A slide is clamped between the two upright cheeks of a holder. It is pulled against one cheek, and a gap of nominally 0.5 mm stays open at the other. This part fills that gap, so that tightening doesn't bend the cheek. The cheek is 24 mm long and reaches 19 mm above the slide's underside. Two M3 screws cross the gap 15 mm apart, 13 mm above the underside; the filler must be changed from above with these screws only loosened. The real gap varies from one machine to the next. Fifty machines a year, indoors.

The filler only carries clamping pressure round two screws, so it is a flat strip, 22 x 8 mm, within the cheek's length. Stainless 304 sheet comes rolled to an even 0.5 mm and doesn't crush. The same outline can be cut from other thicknesses where a gap differs.

The screws stay in place during a change, so the holes are open slots: 3.8 mm wide, 15 mm apart, running out through one long edge. The strip drops over the screws and stops with them at its mid-height, which leaves metal all round the screws but for the slots' mouths. A bridge of 2.1 mm above the slots keeps it in one piece.

The strip alone goes in from above but can't be drawn out that way: its top edge ends more than 2 mm below the cheek's, in a gap that it fills, and leaves nothing to grip. So the outline has a tab in the middle of the top edge, 8 mm wide and 6 mm high, which stands more than 3 mm above the cheek. The slide's side, 33 mm high, rises close behind the tab, so pliers can't close on it. The tab therefore also has a 2 mm hole, centred 2 mm below its top and so clear of the cheek, by which a scriber's tip lifts the strip out.

It is laser-cut, then tumbled, since a burr would add to the thickness.

CAD program (FreeCAD, mm):

```python
"""Shim, drawn flat about the strip's middle. In place +Y points down, so that the slots open downwards and the tab stands up."""

import FreeCAD as App
import Part
from FreeCAD import Vector

SADDLE_SPAN = 15
SADDLE_HOLE = 3.8
SHIM_L, SHIM_H, SHIM_T = 22, 8, 0.5  # the module lies against the front cheek; a shim, picked to suit, fills the gap at the rear one
TAB_W, TAB_H = 8, 6  # the tab stands above the cheek
LIFT_HOLE, LIFT_HOLE_AT = 2, 2  # for a scriber's tip: across, and its centre below the tab's top


def rounded_plate(length, width, corner):
    plate = Part.makeBox(length, width, SHIM_T, corner)
    upright = [e for e in plate.Edges if e.BoundBox.ZLength > SHIM_T / 2]
    return plate.makeFillet(0.5, upright)


def slot(x):
    r = SADDLE_HOLE / 2
    left, right = Vector(x - r, 0, 0), Vector(x + r, 0, 0)
    left_end, right_end = Vector(x - r, SHIM_H, 0), Vector(x + r, SHIM_H, 0)
    outline = Part.Wire([
        Part.LineSegment(left_end, left).toShape(),
        Part.Arc(left, Vector(x, -r, 0), right).toShape(),
        Part.LineSegment(right, right_end).toShape(),
        Part.LineSegment(right_end, left_end).toShape(),
    ])
    return Part.Face(outline).extrude(Vector(0, 0, SHIM_T))


# its slots drop over the two screws
shim = rounded_plate(SHIM_L, SHIM_H, Vector(-SHIM_L / 2, -SHIM_H / 2, 0))
tab_top = -SHIM_H / 2 - TAB_H
tab = rounded_plate(TAB_W, SHIM_H / 2 + TAB_H, Vector(-TAB_W / 2, tab_top, 0))  # from the strip's middle to the tab's top
shim = shim.fuse(tab).removeSplitter()
shim = shim.cut(Part.makeCylinder(LIFT_HOLE / 2, SHIM_T, Vector(0, LIFT_HOLE_AT + tab_top, 0)))
for x in (-SADDLE_SPAN / 2, SADDLE_SPAN / 2):
    shim = shim.cut(slot(x))

result = shim.removeSplitter()
Part.show(result)
```
